- Holds two 3 mm laminate plates apart at the waist of a drone's body.
- The plates also clamp arms that are 22 mm high, so their inner faces must stay 22 mm apart here too.
- An M3 x 8 button screw comes through each plate, one from above and one from below, on the same axis.
- Worst pull: 100 N, if one standoff took the whole 5 kg payload in a full-thrust climb.
- A taped bundle of supply wires rests against its side and shakes in flight.
- Mass counts: the whole craft should weigh 1,750 g.
- 4,000 a year.

The length is settled by the arms: 22 mm, so that the plates close on the arms and the standoffs together without bowing.

I turn it from round 6061 bar and anodise it. At 6 mm diameter there is 1.5 mm of wall round the M3 thread, and the piece weighs about 1.3 g. Steel would be nearly three times that, with no use for its strength at 100 N.

An 8 mm screw through a 3 mm plate reaches 5 mm in. Each end is tapped 8 mm deep, so the screw can't bottom before it clamps. The 2.5 mm tapping drill goes right through, which saves a blind hole and lets chips out.

The outer edges have 0.3 mm chamfers, which leave nothing sharp against the wire bundle. A round body needs no turning to a set angle at assembly.

The part in CadQuery (millimetres):

```python
"""Waist standoff."""

import cadquery as cq

M3_DRILL = 2.5
TUBE = 22
STANDOFF_D, STANDOFF_THREAD = 6, 8
LEAD_IN = 0.3
length = TUBE

standoff = (
    cq.Workplane("XY")
    .circle(STANDOFF_D / 2)
    .extrude(length)
    .edges("%CIRCLE")
    .chamfer(LEAD_IN)
    .faces(">Z")
    .workplane()
    .cboreHole(M3_DRILL, 3, STANDOFF_THREAD)
    .faces("<Z")
    .workplane()
    .cboreHole(M3_DRILL, 3, STANDOFF_THREAD)
)

result = standoff
```
